Pairs of these plates, welded round a driven axle's tube, hold the rods that locate the axle and the foot of its spring. One plate should fit every position.

Datum: the axle's centre; x to the rear, y up.
- Axle tube: 50 mm outside diameter.
- Rod pivots: M12 bolts at (0, 50) and (0, -50).
- Spring pivot: an M12 bolt at (68, -54).
- Each bolt spans both plates of a pair, which share its load equally.
- Loads on a pair: 3200 N along x at each rod pivot, in opposite directions, and 4200 N downward at the spring pivot, bumps included.
- Mud, water and stones.
- Yearly need: 400.

All loads lie in the plate's own plane, so flat plate without bends does the job: 4 mm S355, cut by laser, which also makes the pivot holes good enough as they are, at 12.4 mm.

The outline wraps the holes. A 35 mm radius round the tube tapers to 17 mm round each rod pivot. Half of 3200 N, acting 25 mm above the tube's edge, bends a section 56 mm wide there: about 20 MPa.

The spring pivot governs. It hangs out to the rear, and each plate takes 2100 N. Where its arm leaves the body, some 44 mm from the bolt, the arm is 43 mm deep, which gives about 75 MPa. The body just under the tube bears more. The same 2100 N acts 68 mm to the side of the middle of its 56 mm section: 68 MPa in bending and 9 MPa in direct pull. The lower rod can add its 20 MPa, which makes about 97 MPa. S355 yields at 355 MPa, so that leaves room for the weld.

Fatigue asks for a rounded corner. The arm's upper edge meets the body right where that section is stretched most, and a crack could start there from a sharp inner corner. So the corner has an 8 mm radius. The stress at it is still about double, 194 MPa. If the spring then goes slack and the rod's load reverses, that turns to 40 MPa of pressure: a swing of 117 MPa either way about a mean of 77 MPa. A laser-cut edge of S355 bears some 150 MPa either way about zero. With a tensile strength of 470 MPa, that leaves about 125 MPa about this mean, so the corner lasts even if every bump is the worst one.

The tube's hole is 50.4 mm, so the plate slides along to its place before welding. All four plates stand parallel with the spring pivot to the rear, so one blank serves both sides.

The part in CadQuery (millimetres):

```python
"""Link plate."""

import math
import cadquery as cq

REAR_X = 392
WHEEL_R = AXLE_Z = 260
TUBE = 30
BOX_Z = 195
PIVOT_Z = BOX_Z + TUBE / 2
CLEVIS_T = 4
PIVOT_HOLE = 12.4
LINK_Y = 230
LINK_Z = (PIVOT_Z, 2 * AXLE_Z - PIVOT_Z)
REAR_FOOT = (460, LINK_Y, 206)
AXLE_TUBE_D = 50


def on_circle(circle, angle):
    x, y, r = circle
    return x + r * math.cos(math.radians(angle)), y + r * math.sin(math.radians(angle))


def hull_of(circles):
    """The outline that a band takes round circles (x, y, r), given anticlockwise."""
    angles = []
    for (x0, y0, r0), (x1, y1, r1) in zip(circles, circles[1:] + circles[:1]):
        angles.append(math.degrees(math.atan2(y1 - y0, x1 - x0) - math.acos((r0 - r1) / math.hypot(x1 - x0, y1 - y0))))
    outline = cq.Workplane("XY").moveTo(*on_circle(circles[-1], angles[-1]))
    for circle, start, end in zip(circles, angles[-1:] + angles[:-1], angles):
        middle = start + (end - start) % 360 / 2
        outline = outline.lineTo(*on_circle(circle, start)).threePointArc(on_circle(circle, middle), on_circle(circle, end))
    return outline.close()


TUBE_HOLE = AXLE_TUBE_D + 0.4


def axle_plate(hulls, holes, t):
    plate = cq.Workplane("XY")
    for circles in hulls:
        plate = plate.union(hull_of(circles).extrude(t / 2, both=True))
    for d, spots in {TUBE_HOLE: [(0, 0)], **holes}.items():
        plate = plate.cut(cq.Workplane("XY").pushPoints(spots).circle(d / 2).extrude(t, both=True))
    return plate


def make_link_plate():
    low, high, foot = (0, LINK_Z[0] - AXLE_Z), (0, LINK_Z[1] - AXLE_Z), (REAR_FOOT[0] - REAR_X, REAR_FOOT[2] - AXLE_Z)
    hulls = [[(*low, 17), (0, 0, 35), (*high, 17), (0, 0, 35)], [(*low, 17), (*foot, 15), (20, -38, 14)]]
    plate = axle_plate(hulls, {PIVOT_HOLE: [low, high, foot]}, CLEVIS_T)
    # the inner corner where the spring's arm leaves the body
    return plate.edges("|Z").edges(cq.selectors.NearestToPointSelector((28, -26, 0))).fillet(8)


result = make_link_plate()
```
